On a lift's gear reducer, a chain sprocket has to sit 44.3 mm out from the shoulder of the output shaft, and something must fill that distance so that an end bolt can clamp the sprocket. The shaft is 32 mm in diameter beyond the shoulder, which is itself only 35 mm, and the sprocket's flat face has a 32 mm bore with a 0.5 mm chamfer; the fixed reducer cover ends 2 mm behind the shoulder. The bolt clamps with about 20 kN, the shaft turns at 36 rpm, and 120 are needed a year.

A plain ring on the shaft carries the clamping force straight from sprocket to shoulder. It is 44.3 mm long, which sets the chain's line, so its two faces have to be turned square and to length.

The bore is 32.2 mm. It slides on by hand, yet leaves as much of the narrow shoulder in contact as it can: a ring from 32.2 to 35 mm, 148 mm². At 20 kN that is 135 MPa, which S235 stands.

The outside is 42 mm. The wall of 4.9 mm seats well beyond the chamfer in the sprocket's bore. The sleeve turns with the shaft and stays 2 mm clear of the fixed cover. It is turned from bar and tumbled.

The part in build123d (millimetres):

```python
"""Sprocket sleeve."""

from collections import namedtuple
from build123d import *

Key = namedtuple("Key", "width height sunk length")  # DIN 6885 A
LONG_KEY_6 = Key(6, 6, 3.5, 63)
KEY_8 = Key(8, 7, 4, 25)
KEY_10 = Key(10, 8, 5, 32)
Chain = namedtuple("Chain", "pitch roller inside plate_height plate pin tooth rows row_pitch", defaults=(1, 0))  # ISO 606
CHAIN_12A = Chain(19.05, 11.91, 12.6, 18, 2.4, 6, 11.4)
Sprocket = namedtuple("Sprocket", "chain teeth bore hub length key")
LIFT_SPROCKET = Sprocket(CHAIN_12A, 17, 32, 65, 36, KEY_10)
PRIMARY_Y = -165
Motor = namedtuple("Motor", "height across along front bolt foot shaft shaft_length key radius fin body length cowl journal bearing_d bearing_w brake")
LIFT_MOTOR = Motor(100, 160, 140, 63, 10, 12, 28, 60, KEY_8, 84, 12, 232, 340, 128, 30, 62, 16, True)  # IEC 100L
Taper = namedtuple("Taper", "bore d width seal")
Reducer = namedtuple("Reducer", "centres teeth worm_z half crown thick holes foot bolt input input_key input_end output output_key output_end boss wheel_bearing worm_bearing")
LIFT_REDUCER = Reducer(80, 40, 110, 82, 104, 100, (170, 146), 20, 12, 22, LONG_KEY_6, 175, 32, KEY_10, 160, 28, Taper(35, 72, 18, 52), Taper(25, 52, 16, 40))
OUTPUT_SHOULDER = 2  # how far it stands out of its cover
SLEEVE_D, SLEEVE_BORE = 42, 32.2  # between that shoulder and the lift's sprocket
Pulley = namedtuple("Pulley", "pitch_d grooves bore hub length key")
LIFT_MOTOR_PULLEY, LIFT_WORM_PULLEY = Pulley(112, 2, 28, 55, 50, KEY_8), Pulley(112, 2, 22, 50, 50, LONG_KEY_6)
Drive = namedtuple("Drive", "x y top facing reducer motor motor_y motor_pulley worm_pulley inset take_up plate_x plate_y webs web_y web_h")
LIFT_DRIVE = Drive(-362, -35, 2137, 1, LIFT_REDUCER, LIFT_MOTOR, 325, LIFT_MOTOR_PULLEY, LIFT_WORM_PULLEY, 15, (-14, 10), (-116, 112), (-92, 445), (-54, 32), (-92, 445), 75)


def ring(d, bore, start, end, edge=0):
    """The profile of a ring. Its outer edges are broken by edge; at 0 they are drawn sharp."""
    outside = [(d / 2 - edge, start), (d / 2, start + edge), (d / 2, end - edge), (d / 2 - edge, end)] if edge else [(d / 2, start), (d / 2, end)]
    return [(bore / 2, start), *outside, (bore / 2, end)]


SLEEVE_AT = LIFT_REDUCER.thick / 2 + LIFT_REDUCER.boss + OUTPUT_SHOULDER
SLEEVE_LENGTH = LIFT_DRIVE.y - PRIMARY_Y - LIFT_SPROCKET.chain.tooth / 2 - SLEEVE_AT
profile = ring(SLEEVE_D, SLEEVE_BORE, 0, SLEEVE_LENGTH)

with BuildPart() as body:
    with BuildSketch(Plane.XZ) as section:
        with BuildLine():
            Polyline(*profile, close=True)
        make_face()
    revolve(section.sketch, Axis.Z)

result = body.part
```
